- Leads solvent vapour from the closed basin of a slide stainer to its exhaust fan, past mains and electronics without leaking.
- Datum: middle of the gasket on the fan's intake side. "Ahead" is along the fan's axis, away from the fan.
- Fan: 60 x 60 mm frame, 57 mm bore, four M3 screws 50 mm square.
- Basin wall: a rubber grommet with a 32 mm bore. On the wall's inner face, its middle lies 68.8 mm ahead, 74.8 mm sideways and 20.9 mm up. There the duct's axis is turned 47.7° sideways from the fan's axis and rises 5°.
- The basin draws its air through 24 deck holes, 471 mm² in all, and two overflow slots.
- Xylene and alcohol vapour, 10 to 40 °C. If the basin's drain and level switch both fail, water runs out this way.
- Load: little beyond its own weight.
- 150 a year.

Fan and basin port face different ways and are offset in three directions, so the tube needs two bends in different planes. A moulded duct would need a complex tool; at 150 a year I print it in PA12 powder. It is open at both ends, so loose powder can be blown out. Its life in xylene vapour is to be tested.

- A 3 mm flange, 60 x 60 mm with a 57 mm bore, matches the fan's frame. Four 3.5 mm holes take its M3 screws.
- A 16 mm long cone narrows the bore to the tube without a step.
- The tube is 33 mm outside with a 1.5 mm wall. Its 30 mm bore has 707 mm², more than the 471 mm² of the deck holes alone.
- In the 32 mm grommet it has 0.5 mm of squeeze all round, which seals without glue. The end stands 6 mm inside the basin, so it cannot slip out easily.
- Both bends have a 22 mm centreline radius, which fits the short distance.

The model, in OpenSCAD:

```openscad
// Fume duct. Origin at the datum, on the flange's face: z points ahead, x sideways towards the basin's port, y down.

$fn = 96;
eps = 0.01;

WALL = 4;
DRAFT = 3;
BACK = 320;
LEDGE_Z = 148;
BASIN_R = 303;
RIM_GAP = 2;
RIM_Z = LEDGE_Z - WALL - RIM_GAP;
FUME_PORT = [42.5, 112];  // angle around the basin, height
DUCT_D = 33;
DUCT_WALL = 1.5;
DUCT_FLANGE = 3;
DUCT_CONE = 16;
DUCT_BEND = 22;
HOLDER_X = -297;
HOLDER_Y = 33;
FAN_Y = 64;
FAN_T = 38;
FAN_W = 60;
FAN_BORE = 57;
FAN_SCREWS = [for (x = [-25, 25], y = [-25, 25]) [x, y]];
FAN_FOAM = 1.5;
SQUEEZED = 2 / 3;
HOLDER_OUT = -1.5;

FAN_GAP = FAN_FOAM * SQUEEZED;
DUCT_OUT = HOLDER_OUT - FAN_T - 2 * FAN_GAP;  // duct flange, from the rear wall

throat = DUCT_FLANGE + DUCT_CONE;

function unit(v) = v / norm(v);

// v turned by an angle about a unit axis
function turn(v, axis, angle) =
    v * cos(angle) + cross(axis, v) * sin(angle) + axis * (axis * v) * (1 - cos(angle));

// Square to the basin's wall at this angle and height z: the point that lies "out" mm into the basin from the wet face.
function in_basin_wall(angle, z, out) =
    let (r = BASIN_R - (RIM_Z - z) * tan(DRAFT) - out * cos(DRAFT))
    [r * cos(angle), r * sin(angle), z + out * sin(DRAFT)];

// A point of the basin in the frame of the duct, whose flange lies along the drafted rear wall.
function in_duct(p) =
    let (y = BACK - p[1])
    [
        -p[0] - HOLDER_X,
        HOLDER_Y + FAN_Y - y * sin(DRAFT) - p[2] * cos(DRAFT),
        y * cos(DRAFT) - p[2] * sin(DRAFT) + DUCT_OUT
    ];

function port(out) = in_duct(in_basin_wall(FUME_PORT[0], FUME_PORT[1], out));

// Rings of points along the path, from its corner i on, with the corners rounded to the bend radius.
function rings(points, ring, bend, i = 1) =
    i == len(points) - 1 ? [[for (v = ring) points[i] + v]] :
    let (
        into = unit(points[i] - points[i - 1]),
        onward = unit(points[i + 1] - points[i]),
        axis = unit(cross(into, onward)),
        angle = acos(into * onward),
        start = points[i] - into * bend * tan(angle / 2),
        centre = start + bend * cross(axis, into),
        steps = ceil($fn * angle / 360)
    )
    concat(
        [for (s = [0 : steps])
            [for (v = ring) centre + turn(start - centre + v, axis, angle * s / steps)]],
        rings(points, [for (v = ring) turn(v, axis, angle)], bend, i + 1)
    );

// A round rod along a path that sets out along +z.
module rod(points, d, bend) {
    n = $fn;
    ring = [for (i = [0 : n - 1]) d / 2 * [cos(360 * i / n), sin(360 * i / n), 0]];
    all = concat([[for (v = ring) points[0] + v]], rings(points, ring, bend));
    last = len(all) - 1;
    polyhedron(
        points = [for (r = all) each r],
        faces = concat(
            [[for (i = [0 : n - 1]) i]],
            [[for (i = [n - 1 : -1 : 0]) last * n + i]],
            [for (j = [0 : last - 1], i = [0 : n - 1])
                let (k = (i + 1) % n)
                [j * n + i, (j + 1) * n + i, (j + 1) * n + k, j * n + k]]
        ),
        convexity = 4
    );
}

module fan_flange(t) {
    linear_extrude(t)
        difference() {
            offset(r = 4) square(FAN_W - 8, center = true);
            circle(d = FAN_BORE);
            for (p = FAN_SCREWS) translate(p) circle(d = 3.5);
        }
}

module duct_run(d, out) {
    rod([[0, 0, throat - 1], [0, 0, throat + 18], port(-22), port(out)], d, DUCT_BEND);
}

difference() {
    union() {
        fan_flange(DUCT_FLANGE);
        rotate_extrude()
            polygon([
                [0, DUCT_FLANGE - 1],
                [FAN_BORE / 2 + 1.4, DUCT_FLANGE - 1],
                [FAN_BORE / 2 + 1.4, DUCT_FLANGE + 1],
                [DUCT_D / 2, throat],
                [0, throat]
            ]);
        duct_run(DUCT_D, 6);
    }

    // air passage
    rotate_extrude()
        polygon([
            [0, -eps],
            [FAN_BORE / 2, -eps],
            [FAN_BORE / 2, DUCT_FLANGE],
            [DUCT_D / 2 - DUCT_WALL, throat - 1],
            [DUCT_D / 2 - DUCT_WALL, throat],
            [0, throat]
        ]);
    duct_run(DUCT_D - 2 * DUCT_WALL, 6 + eps);
}
```
